A robot's wheel arm is pressed down by a coil spring, and this part guides that spring and limits the arm's travel. Heights are from the middle of the waist in the arm's bush.

Above, a tube's underside lies at 172, with a 13 mm hole through its 2 mm wall. A rubber washer, 12 x 16 x 2, lies on that wall inside and should be squeezed by a fifth; an M8 screw with a 16 mm washer comes from above. The spring is 32 outside and 24 inside, 180 long when free. It stands on the bush at 13 and must be 154 long there, giving 250 N.

The bush's waist is 14 mm. Rubber stops, 22 x 11.6 x 6, must meet the arm's faces at 13 and -15 after 5 mm of travel. An M8 x 35 screw with a 3 mm washer holds the lower one. The arm swings 4.3 degrees each way on a pivot 55 mm to one side, so the bush tilts round the part and moves sideways by under 0.2 mm; the part must rock freely to follow the bush's centre. A hard bump sends 840 N up it. The spring must go on at the bench without a press. 20 a year.

Everything here is round about one axis, so I turn it from 6061-T6 bar, 201.6 mm long. The 20 mm shank leaves 2 mm all round inside the spring and steps to a 12 mm stem that passes the bush's 14 mm waist. The shoulder at 24 backs the upper stop and the stem's end at -26 sets the lower one, so each is met after 5 mm.

A 34 mm head holds the spring's top at 167. Its upper face is flat over 17 mm and then falls away by 2 mm, so the rod can rock. The 12 mm spigot is 3.6 long: the tube's 2 mm wall plus the washer squeezed to 1.6.

The lower M8 thread is 34 mm deep. With the spring relaxed, the 35 mm screw already holds by about 11 mm, and turning it draws the spring up. The 840 N gives under 4 MPa in the 20 mm shank, even round its upper thread, so aluminium is ample.

The part in build123d (millimetres):

```python
"""Spring rod. It guides the spring and carries both buffers. Its spigot hangs in the top rail on a rubber washer, so that it rocks on its crown into line with the bush.
The long buffer screw draws the spring up under its head on the bench, and keeps it captive; z = 0 is the middle of the bush's waist."""

from build123d import *

WALL = 4
BASE_TOP = 288
TUBE = 25
SHEET_T = 2
DECK_Z = BASE_TOP - WALL
UPPER_Z = DECK_Z - SHEET_T - TUBE / 2
PIVOT_Z = 85
BLOCK_H = 30
SPRING_SEAT = (34, 4)
ROD_BUSH, ROD_SPIGOT, ROD_LAND, ROD_CROWN = (14, 17, 2), (12, 3.6), 17, 2  # the bush's waist, mouths and flange; the rod's spigot in the rail, and the land that it rocks on
ROD_D = 20
STEM_D = 12
BUFFER_T = 6
BUFFER_GAP = 5
WASHER_D = 34
ROD_HEAD, STEM_THREAD, SEAT_Z = 5, 34, BLOCK_H / 2 - SPRING_SEAT[1] + ROD_BUSH[2]
ROD_TOP, STEM_TOP, STEM_END = UPPER_Z - TUBE / 2 - ROD_HEAD, SEAT_Z + BUFFER_GAP + BUFFER_T, -BLOCK_H / 2 - BUFFER_GAP - BUFFER_T
PITCH = {3: 0.5, 4: 0.7, 5: 0.8, 6: 1, 8: 1.25, 10: 1.5}
TAP_DRILL = {3: 2.5, 4: 3.3, 5: 4.2, 6: 5, 8: 6.8, 10: 8.5}
DOWN = (Align.CENTER, Align.CENTER, Align.MAX)
FACE = Plane.XZ


def outline(*corners):
    """A polygon; a third number rounds that corner."""
    points = [c[:2] for c in corners]
    turn = sum(a[0] * b[1] - a[1] * b[0] for a, b in zip(points, points[1:] + points[:1]))
    with BuildSketch() as sketch:
        Polygon(*(points if turn > 0 else points[::-1]), align=None)
        for x, y, r in [c for c in corners if len(c) > 2 and c[2]]:
            fillet(sketch.vertices().sort_by_distance((x, y, 0))[0], r)
    return sketch.sketch


def turned(*corners, mode=Mode.ADD):
    """Revolves (radius, z) corners about z."""
    revolve((FACE * outline(*corners)).faces(), Axis.Z, mode=mode)


def drilled(d, depth):
    Cylinder(d / 2, depth, align=DOWN, mode=Mode.SUBTRACT)


def tapped(d, depth):
    drilled(d, depth)
    drilled(TAP_DRILL[d], depth + 3 * PITCH[d])


def downward(x, y, z):
    return Pos(x, y, z) * Rot(180, 0, 0)


seat, r, neck = ROD_TOP - PIVOT_Z, STEM_D / 2, ROD_SPIGOT[0] / 2
land, top = seat + ROD_HEAD, seat + ROD_HEAD + ROD_SPIGOT[1]
with BuildPart() as rod:
    turned((0, STEM_END), (r - 0.5, STEM_END), (r, STEM_END + 0.5), (r, STEM_TOP), (ROD_D / 2, STEM_TOP), (ROD_D / 2, seat), (WASHER_D / 2, seat), (WASHER_D / 2, land - ROD_CROWN),
           (ROD_LAND / 2, land), (neck, land), (neck, top - 0.5), (neck - 0.5, top), (0, top))
    with Locations((0, 0, top)):
        tapped(8, 20)
    with Locations(downward(0, 0, STEM_END)):
        tapped(8, STEM_THREAD)

result = rod.part
```
